- The part stops a wearer's shoe from sliding back off an exoskeleton's foot plate. The shoe is pushed into it from the front, so it never opens.
- Fixing: one tapped M4 hole in each side of the plate, 130 mm apart, 46 mm behind the ankle axis and 17 mm above the floor.
- The shoe stands 35 mm above the floor, is up to 115 mm wide, and its heel reaches about 80 mm behind the ankle axis.
- It should catch the heel's back well above the sole but below the ankle, which lies 138 mm above the floor.
- Load: about 100 N backward, shared by both sides.
- Indoor use, with frequent rubbing.
- 4 pieces a year.

A closed loop needs no buckle, so the strap is one length of webbing with a hole near each end. At four a year it is cut from the roll.

A loop screwed straight to the plate would have to lean back 30° to pass behind the heel. With 90 mm of rise along that slope, its top lies 46 + 45 = 91 mm behind the ankle axis and 17 + 78 = 95 mm above the floor. The webbing lies only 30° from level there, so just its front edge meets the heel.

Such a loop does not hold the shoe. It is limp and turns about its single screws, so a push from the heel slides it down the heel's back. A heel about 70 mm wide also draws its sides in: each half, 131 mm from screw to middle, runs 89 mm straight and 42 mm round the heel, and so reaches √(89² + 35² − 65²) + 35 = 105 mm from the screws. At the height of the plate's top, 18 mm above the screws, that is 46 + √(105² − 18²) = 149 mm behind the ankle axis, and the shoe slips back by about 70 mm.

So the loop runs level at the heel's height, where it also lies flat against the heel. The foot plate's designer is asked for a bracket of 4 mm steel, 12 mm wide, on each side of the plate, to carry the strap's M4 screw 80 mm above the floor, still 46 mm behind the ankle axis. It may not be wider toward the front: the steel outrigger leaves the plate's outer side there, up to 38 mm behind the axis. Its rear edge is rounded to R2, as the webbing bends round it. Each bracket needs a second M4 hole in the plate, 11 mm above the first. Without the brackets the strap cannot be fitted.

A width of 20 mm reaches from 70 to 90 mm above the floor. That is 35 mm or more over the shoe's underside, and 48 mm below the ankle. The holes stand 10 mm from the ends, and the corners are R4.

The loop is 138 mm wide at the screws. To meet the heel 80 mm behind the axis, each half runs 6 mm to the bracket's edge, 60 mm straight and 15 mm round the heel. With 10 mm beyond each screw and about 1 mm for the webbing's thickness, its flat length is 2 × (10 + 6 + 60 + 15) + 1 = 183 mm. The straight runs point 24.5° back from crosswise, so the webbing pulls with 50 / sin 24.5° = 121 N a side to hold 50 N backward. Across a 4.5 mm hole, that loads (20 − 4.5) × 1.5 mm of webbing with 5 MPa. It draws each bracket inward with 110 N, which bends it at the plate's top with 110 × 45 / 32 = 155 MPa, and the 50 N backward add 50 × 45 / 96 = 23 MPa; mild steel bears that.

CAD program (CadQuery, mm):

```python
"""Heel strap. x runs backward from one end, with that side's screw at x = 10; z points outward from the plate, and the other side lies at z = -138."""

import math
import cadquery as cq

CLEAR = {3: 3.4, 4: 4.5, 5: 5.5, 6: 6.6, 8: 9}
FOOT_W = 130
WEB_T, TAB = 1.5, 10  # webbing, and its length beyond a screw
BRACKET_W, BRACKET_T, BRACKET_R = 12, 4, 2  # steel brackets on the plate's sides carry the strap at the heel's height; R2 at their rear edges
HEEL_R, HEEL_TIP = 35, 37.5  # round the heel; the straight runs would meet so far behind the screws
HEEL_W = 20

# Level, from bracket to bracket round the heel: crosswise from the middle of the plate, and backward from the screws
HEEL_X = FOOT_W / 2 + BRACKET_T


def heel_block(t=0):
    """All that lies within the strap's underside, grown by t."""
    slope = math.atan2(HEEL_TIP - BRACKET_W / 2, HEEL_X)
    bend = TAB + BRACKET_W / 2 + t * math.tan((math.pi / 2 - slope) / 2)
    tip = TAB + HEEL_TIP + t / math.cos(slope)
    return (
        cq.Workplane("XZ")
        .polyline([(0, t), (bend, t), (tip, -HEEL_X), (bend, -2 * HEEL_X - t), (0, -2 * HEEL_X - t)])
        .close()
        .extrude(HEEL_W / 2, both=True)
        .edges("|Y").edges(">>X[-2]").fillet(BRACKET_R + t)
        .edges("|Y").edges(">X").fillet(HEEL_R + t)
    )


screw_holes = (
    cq.Workplane("XY", origin=(TAB, 0, -HEEL_X))
    .circle(CLEAR[4] / 2)
    .extrude(2 * HEEL_X, both=True)
)

result = (
    heel_block(WEB_T)
    .cut(heel_block())
    .edges("|Z").edges("<X").fillet(4)
    .cut(screw_holes)
)
```
